Foot of a truck's upright lift cylinder; it closes the barrel and lets the oil in. Datum: z = 0 on the frame's tie, on the cylinder's axis.
- The tie is 20 mm thick, and one M16 x 45 bolt comes up through it on the axis
- Barrel: tube of 50 mm bore and 60 mm outside, starting at z 150
- Piston: comes to rest at z 160. The head of its screw, 18 mm wide and 12 high, hangs below it
- Hose adapter: G3/8 to ISO 1179-2, pointing to the nose at z 125
- Oil: 6 l/min, up to 190 bar, which is 37 kN on the bore
- The joint to the barrel must stay oil-tight for life
- 150 pieces a year

I turn the base from 60 mm S355 bar, the barrel's own diameter and a steel that welds well to it. The bar itself reaches up to the barrel at z 150, so it is also the cylinder's pedestal.

A 49.7 mm spigot, 10 mm long, centres the barrel and backs the weld. Below it, a 30° bevel forms half of a V groove. The piston rests on the spigot's rim, and a recess 24 mm wide and 14 deep takes its screw head.

Oil enters through a G3/8 port, 15 mm of thread behind a 28 mm spot face. The face lies 4 mm deep in the round, where the flat is 30 mm wide, so the adapter's seal finds a full ring. A 12 mm bore leads up to the piston at 0.9 m/s. The M16 thread below is 30 mm long; the bolt uses 25. Port and spot face are milled after turning.

CAD program (build123d, mm):

```python
"""Cylinder base."""

import math
from collections import namedtuple
from functools import cache
from build123d import *

def tan(degrees):
    return math.tan(math.radians(degrees))


UP = (0, 0, 1)
DOWN = (0, 0, -1)
NOSE = (-1, 0, 0)
REAR = (1, 0, 0)
PITCH = {3: 0.5, 4: 0.7, 5: 0.8, 6: 1, 8: 1.25, 10: 1.5, 12: 1.75, 14: 2, 16: 2, 20: 2.5}
HOSE_Z = 200
LEG_T = 60
LEG_Z = 15
LEG_TOP = LEG_Z + LEG_T
BORE = 50
BARREL_WALL = 5
BARREL_OD = BORE + 2 * BARREL_WALL
BARREL_Z = 225
SPIGOT = 10
SEAM_ROOT = BORE + 2
SEAM_ANGLE = 30
PORT_D, PORT_PITCH = 16.662, 1.337  # G3/8, ISO 228
Bore = namedtuple("Bore", "at along d depth tap tap_depth pitch sink ream", defaults=(0, 0, 0, 0, 0))


def tapped(at, along, size, length, pitch=None):
    """A thread of that length, in a hole that is drilled three pitches deeper."""
    pitch = pitch or PITCH[size]
    return Bore(at, along, round(size - pitch + 1e-6, 1), length + 3 * pitch, size, length, pitch)


def half_section(points):
    """The face through (diameter, z) points that is revolved about Z."""
    with BuildSketch(Plane.XZ) as face:
        with BuildLine():
            Polyline(*[(d / 2, z) for d, z in points], close=True)
        make_face()
    return face.sketch


def turned(outside, inside=()):
    """Revolves a profile; both lists of (diameter, z) run upward."""
    revolve(half_section([*outside, *(inside[::-1] or [(0, outside[-1][1]), (0, outside[0][1])])]), Axis.Z)


def drill(holes):
    for hole in holes:
        tip = hole.d / 2 / tan(59)
        wide, length = hole.tap or hole.ream or hole.d, hole.tap_depth or hole.depth
        mouth = [(hole.sink, -1), (hole.sink, 0), (wide, (hole.sink - wide) / 2)] if hole.sink else [(wide, -1)]
        foot = [(hole.d, length), (hole.d, hole.depth)] if hole.tap else []
        cutter = Solid.revolve(half_section([(0, -1), *mouth, (wide, length), *foot, (0, hole.depth + tip)]).face(), 360, Axis.Z)
        add(Plane(hole.at, z_dir=hole.along) * cutter, mode=Mode.SUBTRACT)


def rounds(d, z0, z1, points=((0, 0),), mode=Mode.ADD):
    with Locations(*[(u, v, (z0 + z1) / 2) for u, v in points]):
        Cylinder(d / 2, abs(z1 - z0), mode=mode)


def round_along(d, start, way, length, mode=Mode.ADD):
    add(Solid.make_cylinder(d / 2, length, Plane(start, z_dir=way)), mode=mode)


def shaft_end(d, z, way, edge=1):
    """A chamfered end of a turned profile: way is -1 at the lower end and 1 at the upper."""
    return [(d - 2 * edge, z), (d, z - way * edge)][::-way]


BASE_H, SEAM_BEVEL = BARREL_Z - LEG_TOP, (BARREL_OD - SEAM_ROOT) / 2 * tan(SEAM_ANGLE)
CYLINDER_BASE = [*shaft_end(BARREL_OD, 0, -1), (BARREL_OD, BASE_H - SEAM_BEVEL), (SEAM_ROOT, BASE_H), (BORE - 0.3, BASE_H), *shaft_end(BORE - 0.3, BASE_H + SPIGOT, 1)]
BASE_RECESS, PORT_FLAT, PORT_FACE = (24, 14), BARREL_OD / 2 - 4, 28
BASE_HOLES = [tapped((0, 0, 0), UP, 16, 30), Bore((0, 0, BASE_H + SPIGOT), DOWN, 12, BARREL_Z + SPIGOT - HOSE_Z + 8)]
PORT_HOLE = Bore((-PORT_FLAT, 0, HOSE_Z - LEG_TOP), REAR, 15.25, PORT_FLAT - 3, PORT_D, 15, PORT_PITCH)


@cache
def make_cylinder_base():
    with BuildPart() as base:
        turned(CYLINDER_BASE)
        rounds(BASE_RECESS[0], BASE_H + SPIGOT - BASE_RECESS[1], BASE_H + SPIGOT, mode=Mode.SUBTRACT)  # room for the piston's screw
        round_along(PORT_FACE, (-PORT_FLAT, 0, HOSE_Z - LEG_TOP), NOSE, 10, Mode.SUBTRACT)  # spot face of the G3/8 port
        drill([*BASE_HOLES, PORT_HOLE])
    return base.part


result = make_cylinder_base()
```
